A tall plastic cover, about 3 kg, stands on a level steel plate in the base of a hospital cart, and two of these brackets tie it down. Its flat outer wall meets the plate and leans inward by 2°; the bracket sits outside that wall, under another cover that hides it. Measured outward from the wall's foot, the plate has an M6 thread at 21 mm and an upright steel rib at 42 mm. The load is the cover's weight and the knocks it gets indoors. The cover is ABS. We need 80 a year.

The bracket has to join a leaning wall to a level plate, so it is an angle with one face cut to the lean: over its 40 mm height that face moves 1.4 mm. I glue it to the wall and make it of ABS like the cover, so one adhesive suits both sides.

The foot is 8 mm thick and reaches out 32 mm, which leaves 10 mm to the rib. Its 6.6 mm hole sits at 21 mm. The 10 mm screw head then clears the 3 mm fillet in the corner by 5 mm. A width of 50 mm gives 2,000 mm² of glued face.

It is printed lying on its side. Each layer then contains the whole L, and a pull on the cover bends the layers instead of peeling them apart at the corner.

The model, in CadQuery:

```python
"""Tower foot."""

import math
import cadquery as cq

CLEAR = {2: 2.4, 2.5: 2.9, 3: 3.4, 4: 4.5, 5: 5.5, 6: 6.6, 8: 9, 10: 11, 12: 13.5}
TOWER_LEAN = 2

lean = 40 * math.tan(math.radians(TOWER_LEAN))
foot = (
    cq.Workplane("YZ")
    .polyline([(0, 0), (32, 0), (32, 8), (8, 8), (8, 40), (-lean, 40)])
    .close()
    .extrude(25, both=True)
    .edges(cq.selectors.NearestToPointSelector((0, 8, 8)))
    .fillet(3)
)
foot = foot.cut(cq.Workplane("XY").moveTo(0, 21).circle(CLEAR[6] / 2).extrude(8))

result = foot
```
